Design the fixed part of a drone's motor, which hangs under the arm with its propeller below. We build 400 motors a year.

Heights are from the top edge of the spinning can, which is 78 mm in diameter. The arm's foot is a flat at z 9.5 and covers a band 35 mm wide across the motor, and up to 40 mm wide under the antenna's post. It has M3 inserts on a 26 mm square and takes the motor's leads, in an 8 mm grommet, 20 mm from the axis along that band.

The stator is 70 mm across and 12 mm high with a 24 mm bore, and its top sits at z -1. Two 8 x 19 x 6 bearings carry the shaft. The lower one ends at z -15, the upper one is flush with the foot, and a wave washer 1 mm high preloads them with 20 N.

Thrust is up to 78 N upward and torque up to 2.8 N m. The windings need cooling air. Outdoor use, rain included.

Stator and bearings have to run true to each other, or the rotor's small air gap varies. One hollow post does both jobs: the stator is bonded round its 24 mm outside against a shoulder at z -1, and both bearings sit inside. It is turned from 6061-T6 bar.

The lower seat is 18.992 mm, a light press fit, and its shoulder takes the upward thrust. The upper seat is 19.01 mm and 7 mm deep, so that bearing can slide on its 1 mm wave washer.

On top, a 3 mm plate bolts to the arm's foot. Outside the band that the foot covers, four windows are milled through it for air to the windings. Narrow 3 mm ribs keep the rim joined to the plate.

The rim, 79 mm across and 1.5 mm thick, reaches down to 0.5 mm above the spinning can and covers that gap from above. It doesn't keep rain out of the motor: the windows reach 35.5 mm from the axis, so they lie open over the windings and over the air gap round the 70 mm stator. The water drains through the openings in the rotor's lower end, but the windings must be varnished and both bearings need rubber seals. The bearing seats are plugged during anodising.

The part in FreeCAD (millimetres):

```python
"""Motor base. Carries the stator outside its post and both bearings inside it; the lower one takes the thrust."""

import FreeCAD as App
import Part
from FreeCAD import Vector

M3_CLEAR = 3.4
BARREL_R = 17.5
MOTOR_R, BASE_TOP, BASE_PLATE, BASE_RIM, BASE_BOTTOM, BASE_WINDOW_R = 39.5, 9.5, 3, 1.5, 0.5, 35.5
POST_R, POST_SHOULDER_R, POST_END = 12, 14, -15
BEARING_D = 19
BEARING_W = 6
BEARING_STEP = 17
SEAT_D = BEARING_D - 0.008
FLOAT_D = BEARING_D + 0.01
PRELOAD_GAP = 1
STATOR_TOP = -1
RIM_CHAMFER = 0.3
MOUNT_SQUARE, LEAD_X, LEAD_D = 26, 20, 8
SIDES = (1, -1)
FLOAT_FLOOR = BASE_TOP - BEARING_W - PRELOAD_GAP
MOUNT_HOLES = [(x * MOUNT_SQUARE / 2, y * MOUNT_SQUARE / 2) for x in SIDES for y in SIDES]


def turned(points):
    """A solid of revolution from (radius, place along the axis) points."""
    profile = Part.Face(Part.makePolygon([Vector(r, 0, z) for r, z in [*points, points[0]]]))
    return Part.makeSolid(profile.revolve(Vector(0, 0, 0), Vector(0, 0, 1), 360))


def base_windows():
    z = BASE_TOP - BASE_PLATE
    half_y = BARREL_R + 5
    disc = Part.makeCylinder(BASE_WINDOW_R, BASE_PLATE, Vector(0, 0, z))
    band = Part.makeBox(2 * MOTOR_R, 2 * half_y, BASE_PLATE + 2, Vector(-MOTOR_R, -half_y, z - 1))
    spoke = Part.makeBox(3, 2 * MOTOR_R, BASE_PLATE + 2, Vector(-1.5, -MOTOR_R, z - 1))
    windows = []
    for window in disc.cut(band).cut(spoke).Solids:
        corners = [e for e in window.Edges if e.BoundBox.ZLength > BASE_PLATE / 2]
        windows.append(window.makeFillet(2.6, corners))
    return windows


part = turned([(FLOAT_D / 2 + 0.3, BASE_TOP), (MOTOR_R - 1.5, BASE_TOP), (MOTOR_R, BASE_TOP - 1.5), (MOTOR_R, BASE_BOTTOM + RIM_CHAMFER), (MOTOR_R - RIM_CHAMFER, BASE_BOTTOM),
               (MOTOR_R - BASE_RIM, BASE_BOTTOM), (MOTOR_R - BASE_RIM, BASE_TOP - BASE_PLATE), (POST_SHOULDER_R, BASE_TOP - BASE_PLATE), (POST_SHOULDER_R, STATOR_TOP), (POST_R, STATOR_TOP),
               (POST_R, POST_END + 0.5), (POST_R - 0.5, POST_END), (SEAT_D / 2 + 0.3, POST_END), (SEAT_D / 2, POST_END + 0.3), (SEAT_D / 2, POST_END + BEARING_W),
               (BEARING_STEP / 2, POST_END + BEARING_W), (BEARING_STEP / 2, FLOAT_FLOOR), (FLOAT_D / 2, FLOAT_FLOOR), (FLOAT_D / 2, BASE_TOP - 0.3)])
for window in base_windows():
    part = part.cut(window)
for x, y in MOUNT_HOLES:
    part = part.cut(Part.makeCylinder(M3_CLEAR / 2, BASE_PLATE, Vector(x, y, BASE_TOP - BASE_PLATE)))
part = part.cut(Part.makeCylinder(LEAD_D / 2, BASE_PLATE, Vector(LEAD_X, 0, BASE_TOP - BASE_PLATE)))

result = part
Part.show(result)
```
